A rover's upper tray hangs on one screw at each side and would rock fore and aft. A pair of these parts, left and right, ties its rear edge to the tray below. Datum: the lower screw; y outboard, z up, seen from behind.

- Lower fixing: one M4 screw at 0, 0, in the lower tray. A spacer already brings its seat into the same plane as the upper tray's rear face.
- Upper fixing: M4 screws at (21, 71) and (36, 71).
- Nothing may stand above z 82, the upper tray's edge.
- Computer cables leave between the trays from y −20 inward.
- Load: 15 N up or down at the upper screws.
- Left and right should be the same piece.
- Indoors and dry; 40 a year.

All three screws seat in one plane, so a flat plate does the job, and turned over it fits the other side. I cut it by laser from 2 mm 5052; there are no bends.

The single lower screw acts as a pivot, so bending grows from nothing there to 15 × 28.5 = 430 N mm between the upper screws. The plate widens with it, to a head 31 mm wide. The two upper screws, 15 mm apart, take that moment with about 29 N each and keep the strut from turning on the tray.

The head ends at z 78, below the tray's edge, and the foot reaches only 6 mm inboard, clear of the cables. The holes are 4.5 mm, which takes up small differences between the trays. Corners are rounded by 3 mm, the edges are tumbled, and the plate is anodised black.

The part in build123d (millimetres):

```python
"""Rear strut, drawn flat. The origin is the lower screw; X is outboard (the brief's y) and Y is up (its z)."""

from build123d import *

PLATE = 2
CLEAR = {2.2: 2.5, 2.9: 3.2, 3: 3.4, 4: 4.5, 5: 5.5}
LOWER_ROW_Z = 163
UPPER_ROW_Z = 234
STRUT_OUTLINE = ((72, 156), (84, 156), (84, 161), (122, 219), (122, 241), (91, 241), (91, 219))  # outboard from the rover's middle, up from the ground; so are the rows and screws here
STRUT_LOW_Y = 78
STRUT_TOP_Y = (99, 114)

local = lambda y, z: (y - STRUT_LOW_Y, z - LOWER_ROW_Z)
with BuildPart() as strut:
    with BuildSketch() as outline:
        Polygon(*[local(y, z) for y, z in STRUT_OUTLINE], align=None)
        fillet(outline.vertices(), 3)
        with Locations((0, 0), *[local(y, UPPER_ROW_Z) for y in STRUT_TOP_Y]):
            Circle(CLEAR[4] / 2, mode=Mode.SUBTRACT)
    extrude(amount=PLATE)

result = strut.part
```
